Four legs join a beach trailer's top rails to the skids that slide over the sand; that makes 80 a year. Take the skid's upper face as datum. The rail's underside is 212 mm above it. The skid is flat steel, 38 mm wide; the rail is 30 mm square steel tube, whose 3 mm corner radii leave 24 mm flat.

On the front pair, a cross member 20 mm deep is welded to the inner face, 89 to 109 mm up. A side sheet lies against the leg's outer face. It is fixed by 4 mm blind rivets on the leg's centreline at 29, 77, 125 and 173 mm. Moving parts inside the trailer come within 32 mm of that sheet, and the heads of the sieve's lower pivot screws within 23 mm, but these heads stay at least 14 mm ahead of the rear legs. When the laden trailer rocks on its skids, a leg takes 1.4 kN straight up and 0.7 kN of drag along the ground, fore and aft at its foot. It is often wet with salt water, inside too if you leave a way in.

Drag rules this one. If the leg alone held it, 0.7 kN at the foot would make 148 N m at the rail. Square tube 30 × 30 × 1.5 has about 1,460 mm³, which gives 101 MPa, well inside S235's yield. The upright 1.4 kN adds only some 8 MPa. The side sheet will share the load, but I don't count on it.

A 30 mm tube also stays clear of the parts moving 32 mm in from the sheet. The screw heads 23 mm in would hit it if they reached it, but they stop 14 mm ahead. I saw it square to 212 mm so both ends seat flat on rail and skid. Two of its walls stand over the rail's rounded edges, so the weld has to fill the gaps there. Welded all round, the tube is closed; on the outer face the welds are ground flush for the side sheet.

Four 4.2 mm holes go through the outer wall only. On the centreline they sit where fore-and-aft bending is nearly nil. Before riveting, cavity wax goes in through them; sealed rivets then shut the salt out. The outside is powder coated with the whole frame.

The model, in CadQuery:

```python
"""Frame leg."""

import cadquery as cq

RIVET_HOLE = 4.2
TUBE = 30
TUBE_WALL = 1.5
TRAILER_TOP = 248
UNDER_RAIL = TRAILER_TOP - TUBE
SKID_T = 5
SKID_Z = 1
LEG_FOOT = SKID_Z + SKID_T
LEG_RIVETS = (35, 83, 131, 179)


def square_tube(size, wall, length):
    """A length of square tube along z, from z = 0, with round corners."""
    outer = cq.Workplane("XY").rect(size, size).extrude(length).edges("|Z").fillet(2 * wall)
    bore = cq.Workplane("XY").rect(size - 2 * wall, size - 2 * wall).extrude(length).edges("|Z").fillet(wall)
    return outer.cut(bore)


length = UNDER_RAIL - LEG_FOOT
rivets = [z - LEG_FOOT for z in LEG_RIVETS]
wall = TUBE_WALL

tube = square_tube(TUBE, wall, length)
rivet_holes = (
    cq.Workplane("YZ", origin=(TUBE / 2, 0, 0))
    .pushPoints([(0, z) for z in rivets])
    .circle(RIVET_HOLE / 2)
    .extrude(-2 * wall)
)

result = tube.cut(rivet_holes)
```
